The turning body between a welding arm's base and its shoulder; 80 a year. Origin: waist axis at the arm's foot; y forward, z up, mm.

- Waist reducer: face z 148, body 182, eight M8 on 204. A 110-tooth gear above it needs a grease-tight room.
- Waist motor: shaft down, 105 from the axis at 243°, face z 218, spigot 70, four M5 on 90.
- Shoulder reducer: axis along x at y 160, z 430; face x 30, body 140, twelve M8 on 156. Its motor lies behind, under a round cap of 177.6 bore at x -102.
- Peak torques: waist 720 N m, shoulder 1,000 N m.
- The upper arm swings beyond x 57, above z 270; within 100 of the shoulder axis it stays beyond x 59.
- A harness rises through a fixed 50 mm tube at the waist and must be reachable by hand.
- Two M10 lifting eyes: x -135 and 35, y -21, z 415.
- The base's top is at z 145. Weld spatter.
- A stop on the base, at 60° and up to z 146, limits the waist (J1). It meets dogs that are screwed under this body with M10, 175 from the axis, on seats at z 154.
- The shoulder reducer takes grease through its body at x 19, 30° above and below forward.

Two reducers, a motor and a harness share one stiff shell, so I cast it. Sand moulds suit 80 a year, and iron suits the place: the mass lies close to the waist axis, where it adds little inertia.

- **Shape:** a round ring at the waist flows up and forward into the shoulder barrel. The mould parts at x = 0, with 1.2° of draft and walls of about 9 mm. Above z 268 the side is cut back to x 54 for the upper arm; only the barrel reaches x 58.
- **Shoulder seat:** a 22 mm web takes the M8 threads. Twelve screws hold 12 × 28 kN × 0.1 × 78 mm = 2,600 N m by friction, against a 1,000 N m peak.
- **Gear room:** it is closed off from the cables, with a bore for a 50 x 72 seal that runs on the fixed cable tube.
- **Access:** the three hatch windows, 46 x 64, take fingers and tools only. A whole hand reaches the harness through the motor house, which opens 132 x 125 with the waist motor out.
- **Lifting:** a ridge carries both eyes, with solid metal under each.

Two cores form the inside. Only the seats are milled, in four set-ups.

The part in CadQuery (millimetres):

```python
"""Turret."""

import math
import cadquery as cq

EDGE_BREAK = 0.5  # on cut edges that a hand meets, where a piece is too large to tumble
SHOULDER = (160, 430)
DRAFT = 1.2
MARK = (2.5, 1)  # drilled dots: a pair across each joint lines up at its zero
GREASE_PORT = 9.73  # Rp 1/8
GREASE_PORTS = {1: (-38, (0, -120)), 2: (-11, (-30, 30))}  # by reducer: place along its axis, angles of nipple and outlet plug
STOP_ANGLE = 60
DOG_R, DOG_Z, DOG, DOG_ANGLES = 175, 154, (16, 11), (-120, -60, 180)  # in the first hole the dog stops J1 at 171 degrees either way; two in the others, at 111
TURRET_Z, RING_R, RING_TOP, TURRET_WALL = 148, 183, 212, 9
TURRET_ROWS = [(RING_TOP, 0, 179, 179), (270, 28, 160, 182), (340, 58, 130, 172), (410, 90, 99, 146)]  # z, middle y, half x, half y
TURRET_SIDE, TURRET_LEDGE = 54, 268  # cut back for the upper arm
TURRET_STEP = (-34, 227)  # and over the right box
BARREL_R, BARREL_X, BARREL_SEAM, CAP_SPIGOT = 93, (-102, 58), 45, 12
RIDGE_Y, RIDGE_TOP, EYES = -38, 415, [(-135, -21), (35, -21)]
HOUSE_X, HOUSE_BACK, HOUSE_TOP = (-150, 36), -187, 276
HOOD_X = (-134, 6)
HOOD_SCREWS = [(x, y) for x in (HOOD_X[0] - 7, HOOD_X[1] + 7) for y in (-140, -170)]
DRAINS = [(-118, -160), (-8, -160), (-118, -60)]  # they also clamp the casting on the mill
HATCH_HOLES = (58, 76)
HATCH_WINDOW = (46, 64)
HATCHES = [("-X", -150, (62, 276), 0), ("-X", -178, (-128, 210), 0), ("+X", 160, (-134, 192), 90)]  # side, x, middle, turn
J1_MODULE = 1.5
J1_PINION = 30
J1_WHEEL = 110
J1_MOTOR_Z = 218
J1_MOTOR_ANGLE = 243
J1_MOTOR_AT = tuple(J1_MODULE * (J1_PINION + J1_WHEEL) / 2 * f(math.radians(J1_MOTOR_ANGLE)) for f in (math.cos, math.sin))
GEAR_ROOM_TOP, WAIST_SEAL, RING_SOLE, J2_WEB = 204, (72, 12), 118, 22  # bore for seal 50 x 72 x 8
ARM_FACE = 62
CAP_SCREW_ANGLES = (60, 195, 315)
CLAMP_SCREWS = [(-18, 0), (18, 0)]
TURRET_CLAMP_AT = (-20, 330)
REDUCERS = {
    1: dict(pcd=204, n=8, m=8, body=182, depth=30),
    2: dict(od=170, pcd=156, n=12, m=8, body=140, out=32),
}
MOTOR = dict(frame=80, pcd=90, m=5, spigot=70)
PITCH = {4: 0.7, 5: 0.8, 8: 1.25, 10: 1.5, GREASE_PORT: 0.907}
CLEAR = {5: 5.5, 6: 6.6}
SUNK_HEAD = 2.24  # ISO 10642: head over thread diameter
ORIGIN = [(0, 0)]


def grid(a, b, middle=(0, 0)):
    return [(middle[0] + i * a / 2, middle[1] + j * b / 2) for i in (-1, 1) for j in (-1, 1)]


def ring(pcd, count, start=0, middle=(0, 0)):
    turns = [math.radians(start + 360 * k / count) for k in range(count)]
    return [(middle[0] + pcd / 2 * math.cos(t), middle[1] + pcd / 2 * math.sin(t)) for t in turns]


def case_holes(r, middle=(0, 0)):
    return ring(r["pcd"], r["n"], 180 / r["n"], middle)


def spots(face, at, points=ORIGIN):
    """Places on the face that looks along "+X" ... "-Z" at that coordinate; points give the two other coordinates."""
    k = "XYZ".index(face[1])
    normal = tuple(int(face[0] + "1") * (i == k) for i in range(3))
    x_dir = (0, 1, 0) if k == 0 else (1, 0, 0)
    return [cq.Location(cq.Plane((*p[:k], at, *p[k:]), x_dir, normal)) for p in points]


def radial(radius, z, angles):
    """Places that look outward from the z axis."""
    return [cq.Location((0, 0, 0), (0, 0, 1), a) * cq.Location((radius, 0, z), (0, 1, 0), 90) for a in angles]


def placed(tool, places):
    """Copies of a body at all the places."""
    return cq.Workplane(obj=cq.Compound.makeCompound([s.moved(p) for p in places for s in tool.solids().vals()]))


def block(x, y, z, r=0):
    """A box between limits; a single number is a size about zero. r rounds the upright edges."""
    x, y, z = (sorted(v) if isinstance(v, tuple) else (-v / 2, v / 2) for v in (x, y, z))
    box = cq.Workplane(origin=(x[0], y[0], z[0])).box(x[1] - x[0], y[1] - y[0], z[1] - z[0], centered=False)
    return box.edges("|Z").fillet(r) if r else box


def boss(places, d, height, top=None):
    if top:
        solid = cq.Solid.makeCone(d / 2, top / 2, height)
    else:
        solid = cq.Solid.makeCylinder(d / 2, height)
    return placed(cq.Workplane(obj=solid), places)


def holes(places, *steps):
    """Round holes; each step is a diameter and its depth from the face."""
    tool = cq.Workplane()
    for d, depth in steps:
        tool = tool.union(cq.Workplane().circle(d / 2).extrude(-depth))
    return placed(tool, places)


def seat(places, d, depth, lead=0.5):
    """A bore with a lead-in chamfer."""
    return turned([(0, 0), (d / 2 + lead, 0), (d / 2, -lead), (d / 2, -depth), (0, -depth)], places)


def tapped(places, m, depth):
    """A blind thread; its core hole goes two pitches deeper."""
    return holes(places, (m, depth), (round(m - PITCH[m], 1), depth + 2 * PITCH[m]))


def drilled(places, d, depth):
    """A blind hole that ends in its drill's point."""
    return turned([(0, 0.5), (d / 2, 0.5), (d / 2, -depth), (0, -depth - 0.3 * d)], places)


def countersunk(places, m, depth):
    sink = (SUNK_HEAD * m - CLEAR[m]) / 2
    return turned([(0, 0), (SUNK_HEAD * m / 2, 0), (CLEAR[m] / 2, -sink), (CLEAR[m] / 2, -depth), (0, -depth)], places)


def outline(points):
    """A face from corners (u, v) or (u, v, radius)."""
    corners = [cq.Vector(p[0], p[1], 0) for p in points]
    face = cq.Face.makeFromWires(cq.Wire.makePolygon(corners, close=True))
    if face.normalAt().z < 0:
        face = cq.Face.makeFromWires(cq.Wire.makePolygon(corners[::-1], close=True))
    for p, corner in zip(points, corners):
        if len(p) > 2 and p[2] > 0:
            face = face.fillet2D(p[2], [min(face.Vertices(), key=lambda v: (v.Center() - corner).Length)])
    return face


def oblong(u, v, r=0):
    u, v = (w if isinstance(w, tuple) else (-w / 2, w / 2) for w in (u, v))
    return [(u[0], v[0], r), (u[1], v[0], r), (u[1], v[1], r), (u[0], v[1], r)]


def upright(points, height, taper=0):
    return cq.Workplane(obj=cq.Solid.extrudeLinear(outline(points), cq.Vector(0, 0, height), taper))


def prism(axis, points, start, end, taper=0):
    """An outline in the two other coordinates, extruded along the axis."""
    name, origin = {"X": ("YZ", (start, 0, 0)), "Y": ("XZ", (0, end, 0)), "Z": ("XY", (0, 0, start))}[axis]
    return placed(upright(points, end - start, taper), [cq.Location(cq.Plane.named(name, origin))])


def drafted(points, left, right, r=0):
    """An outline in y and z, drawn both ways from the parting at x = 0; r rounds both ends."""
    halves = []
    for length in (-left, right):
        half = upright(points, length, DRAFT)
        if r:
            half = half.faces(">Z").edges().fillet(r)
        halves.append(placed(half, [cq.Location(cq.Plane.named("YZ"))]))
    return halves[0].mirror("YZ").union(halves[1])


def turned(points, places=(cq.Location(),)):
    """A half section (radius, height), revolved about the z axis of each place."""
    section = outline(points).moved(cq.Location(cq.Plane.named("XZ")))
    return placed(cq.Workplane(obj=cq.Solid.revolve(section, 360, cq.Vector(0, 0, 0), cq.Vector(0, 0, 1))), places)


def pipe_holes(places, depth):
    return holes(places, (GREASE_PORT, 10), (round(GREASE_PORT - PITCH[GREASE_PORT], 1), depth))


def clamp_screws(place, wall):
    """A harness clamp's screws, on the far side of the wall that it stands on."""
    return [place * p for p in spots("-Z", -wall, CLAMP_SCREWS)]


def barrel(radius, left, right, middle=(0, 0)):
    """A cast cylinder along x, drawn both ways from the parting."""
    lean = math.tan(math.radians(DRAFT))
    return turned([(0, left), (radius + lean * left, left), (radius, 0), (radius - lean * right, right), (0, right)], spots("+X", 0, [middle]))


def turret_cone(wall):
    """Flows from the ring up and forward under the shoulder."""
    def half(s, z, y, a, b):
        ways = [cq.Vector(way * s, -0.03, 0) * ((a - wall) * math.pi / 6) for way in (1, -1)]
        points = [cq.Vector(s * (a - wall) * v, y + (b - wall) * u, z) for u, v in ring(2, 12)[:7]]
        return cq.Edge.makeSpline(points, tangents=ways, parameters=list(range(7)), scale=False)

    sections = [cq.Wire.assembleEdges([half(s, *row) for s in (1, -1)]) for row in TURRET_ROWS]
    cone = cq.Workplane(obj=cq.Solid.makeLoft(sections))
    if wall:
        cone = cone.cut(block(400, 600, (TURRET_ROWS[-1][0] - wall - 2, 500)))
    y, z = TURRET_STEP
    side = TURRET_SIDE - wall
    return (
        cone
        .cut(prism("Y", [(side, 500), (side, TURRET_LEDGE - wall, 6), (200, TURRET_LEDGE - wall - 6), (200, 500)], -300, 300))
        .cut(block((HOOD_X[0] - 1 - 30 * wall, HOOD_X[1] + 2 + 3 * wall), (-300, RIDGE_Y + wall), (HOUSE_TOP - wall - 4, 500)))
        .cut(prism("X", oblong((-300, y + wall), (z - wall, 400), 6), side, side + 150, -DRAFT))
    )


def turret_boxes(body, w):
    """Adds the motor house, the two side boxes and the pad of the front hatch."""
    low = TURRET_Z + 1
    return (
        body
        .union(drafted(oblong((HOUSE_BACK + w, RIDGE_Y + 4 + 3 * w), (low + w, HOUSE_TOP + 3 - 1.5 * w), 5), HOUSE_X[0] + w, HOUSE_X[1] - w, 3))
        .union(drafted(oblong((-172 + w, -84 - w), (low + 8 + w, 263 - w), 5), HATCHES[1][1] + 1.5 * w, 10, 2))
        .union(drafted(oblong((-184.5 + w, -56 - w), (low + 0.5 + w, 230 - w), 5), -10, HATCHES[2][1] - 1.5 * w, 2))
        .union(drafted(oblong((20 + w, 104 - w), (225 + w, 327 - w), 5), HATCHES[0][1] + 1.5 * w, 10, 2))
    )


def turret_neck(w):
    return drafted([(150, 380), (150, 470), (96 + w, 496 - w / 2), (48 + w, 440 - w / 2, 90), (-8, 408 - w), (-8, 380)], BARREL_X[0] + 5 + w, 44 - w, 4)


def turret_skin():
    (left, y), (right, _) = EYES
    top = SHOULDER[1] + BARREL_R
    skin = (
        turned([(0, TURRET_Z), (RING_R, TURRET_Z), (RING_R, RING_TOP - 3), (RING_R - 2, RING_TOP), (0, RING_TOP)])
        .intersect(drafted(oblong(400, (TURRET_Z + 0.5, 300)), -200, 200))
        .union(boss(spots("+Z", TURRET_Z), 2 * RING_SOLE, 10))
        .union(turret_cone(0))
        .cut(boss(spots("-X", BARREL_X[0], [SHOULDER]), 2 * BARREL_R + 20, 40, 2 * BARREL_R + 24))  # room for the cap
        .cut(prism("X", oblong((8, 200), (RING_TOP - 1, 400)), -200, HATCHES[0][1] + 3, 3))
    )
    return (
        turret_boxes(skin, 0)
        .union(turret_neck(0))
        .union(barrel(BARREL_R, BARREL_X[0] - CAP_SPIGOT, BARREL_SEAM, SHOULDER))
        .union(barrel(BARREL_R - 1.2, -10, BARREL_X[1], SHOULDER))
        .union(prism("Z", [(left - 15, y - 14, 13), (0, RIDGE_Y - 0.5), (right + 15, y - 16, 13), (right + 15, y + 16, 13), (0, y + 17.5), (left - 15, y + 14, 13)], HOUSE_TOP - 10, RIDGE_TOP))
        .union(drafted(oblong((132, 158), (top - 10, top + 4), 3), -8, 42))  # carries the zero mark
        .union(drafted(oblong((137, 153), (top - 8, top + 14), 3), -4, 38))
        .union(drafted(oblong((TURRET_STEP[0] - 20, TURRET_STEP[0] + 12), (TURRET_STEP[1] - 8, TURRET_STEP[1] + 27), 4), -10, 146, 2))  # boss in front of the right box
    )


J2_SEAT = ARM_FACE - REDUCERS[2]["out"]
HATCH_PLACES = [spots(face, x, [at])[0] * cq.Location((0, 0, 0), (0, 0, 1), turn) for face, x, at, turn in HATCHES]
TURRET_PORTS = {
    1: [spots("-Z", TURRET_Z)[0] * p for p in radial(RING_R, *GREASE_PORTS[1])],
    2: [spots("+X", J2_SEAT, [SHOULDER])[0] * p for p in radial(BARREL_R, *GREASE_PORTS[2])],
}
DOG_PLACES = spots("-Z", DOG_Z, [ring(2 * DOG_R, 1, a)[0] for a in DOG_ANGLES])
TURRET_CLAMP = spots("+Y", RIDGE_Y + TURRET_WALL, [TURRET_CLAMP_AT])[0], TURRET_WALL + 0.8
MOTOR_PAD = [(v - MOTOR["frame"] / 2, v + MOTOR["frame"] / 2) for v in J1_MOTOR_AT]


def turret_room():
    w, body = TURRET_WALL, REDUCERS[1]["body"]
    room = (
        turned([(0, TURRET_Z + 11), (RING_R - w - 1, TURRET_Z + 11, 5), (RING_R - w - 1, RING_TOP - 5), (RING_R - w - 2, RING_TOP), (0, RING_TOP)])
        .union(turret_cone(w))
        .cut(block((-200, HATCHES[0][1] + 12), (0, 200), (RING_TOP - w - 1, 400)))
    )
    return (
        turret_boxes(room, w)
        .union(turret_neck(w))
        .cut(boss(spots("+X", J2_SEAT - J2_WEB, [SHOULDER]), 2 * BARREL_R - 2, 80))
        .cut(boss(spots("-X", BARREL_X[0] + w, [SHOULDER]), 2 * BARREL_R + 46, 50))
        .union(boss(spots("-X", J2_SEAT - J2_WEB, [SHOULDER]), 2 * BARREL_R - 19, 130))
        .union(block((HOOD_X[0] + 6, HOOD_X[1] - 2), (-170, RIDGE_Y - 7), (240, HOUSE_TOP + 8), r=8))
        .union(placed(prism("Z", oblong(*HATCH_WINDOW, 3), -16, 16), HATCH_PLACES))
        .cut(turned([(0, 0), (116, 0), (116, 170), (body / 2 + 7, 180), (body / 2 + 7, GEAR_ROOM_TOP + 10, 8), (0, GEAR_ROOM_TOP + 10)]))  # the gear case
        .cut(block(*MOTOR_PAD, (GEAR_ROOM_TOP - 4, J1_MOTOR_Z), r=8))
        .cut(boss(spots("-Z", RIDGE_TOP, EYES[1:]), 26, 30))
        .cut(boss(spots("+Z", 0, [J1_MOTOR_AT]), 76, GEAR_ROOM_TOP))
        .cut(holes(TURRET_PORTS[1], (18, RING_R - body / 2)))  # metal for the grease ways and the dog's threads
        .cut(holes(DOG_PLACES, (24, 21)))
    )


def gear_room():
    radius = REDUCERS[1]["body"] / 2 - 2.5
    return (
        turned([(0, TURRET_Z - 10), (radius, TURRET_Z - 10), (radius, GEAR_ROOM_TOP, 4), (0, GEAR_ROOM_TOP)])
        .union(boss(spots("+Z", 174, [J1_MOTOR_AT]), 60, J1_MOTOR_Z - 168))
    )


def cap_screws(radius):
    return radial(radius, CAP_SPIGOT / 2, CAP_SCREW_ANGLES)


SHOULDER_CAP, CAP_R = spots("-X", BARREL_X[0], [SHOULDER])[0], BARREL_R - 4.5
HOOD_SEAT = [(-160, -200), (-160, -130), (HOOD_X[0] - 0.5, -130), (HOOD_X[0] - 0.5, RIDGE_Y - 0.8), (HOOD_X[1] + 0.5, RIDGE_Y - 0.8), (HOOD_X[1] + 0.5, -130), (60, -130), (60, -200)]

r1, r2 = REDUCERS[1], REDUCERS[2]
turret = (
    turret_skin()
    .cut(prism("Z", HOOD_SEAT, HOUSE_TOP, RIDGE_TOP))
    .cut(turret_room())
    .cut(gear_room())
    .cut(seat(spots("-Z", TURRET_Z), r1["body"], r1["depth"] + 1))
    .cut(seat(spots("-Z", GEAR_ROOM_TOP), *WAIST_SEAL))
    .cut(tapped(spots("-Z", TURRET_Z, case_holes(r1)), r1["m"], 15))
    .cut(holes(spots("+Z", J1_MOTOR_Z, [J1_MOTOR_AT]), (MOTOR["spigot"], 5)))
    .cut(tapped(spots("+Z", J1_MOTOR_Z, ring(MOTOR["pcd"], 4, 45, J1_MOTOR_AT)), MOTOR["m"], 9.5))
    .cut(holes(spots("+X", BARREL_X[1], [SHOULDER]), (r2["od"] + 2, BARREL_X[1] - J2_SEAT)))
    .cut(seat(spots("+X", J2_SEAT, [SHOULDER]), r2["body"], J2_WEB + 2))
    .cut(holes(spots("+X", J2_SEAT, case_holes(r2, SHOULDER)), (r2["m"], J2_WEB + 1)))
    # The machined rim that a motor cap slides on, with its three threads.
    .cut(turned(oblong((CAP_R, CAP_R + 8), (0, CAP_SPIGOT + 1)), [SHOULDER_CAP]))
    .cut(holes([SHOULDER_CAP * p for p in cap_screws(CAP_R)], (4, 10)))
)
turret = (
    turret.faces("|Z").filter(lambda f: abs(f.Center().z - RIDGE_TOP) < 0.1).edges().chamfer(EDGE_BREAK)
    .cut(tapped(spots("+Z", RIDGE_TOP, EYES), 10, 20))
    .cut(tapped(spots("+Z", HOUSE_TOP, HOOD_SCREWS), 4, 9))
    .cut(tapped([place * p for place in HATCH_PLACES for p in spots("+Z", 0, grid(*HATCH_HOLES))], 4, 9.5))
    .cut(holes(spots("-Z", TURRET_Z, DRAINS), (CLEAR[6], 20)))
    .cut(pipe_holes(TURRET_PORTS[1], RING_R - r1["body"] / 2 + 4))
    .cut(pipe_holes(TURRET_PORTS[2], BARREL_R - r2["body"] / 2 + 1))
    .cut(boss(DOG_PLACES, DOG[0] + 1, DOG_Z - TURRET_Z))
    .cut(tapped(DOG_PLACES, 10, 16))
    .cut(countersunk(clamp_screws(*TURRET_CLAMP), 5, TURRET_CLAMP[1]))
    .cut(drilled(radial(RING_R, TURRET_Z + 8, [STOP_ANGLE]) + spots("+Z", SHOULDER[1] + BARREL_R + 13.4, [(32, 145)]), *MARK))
)

result = turret
```
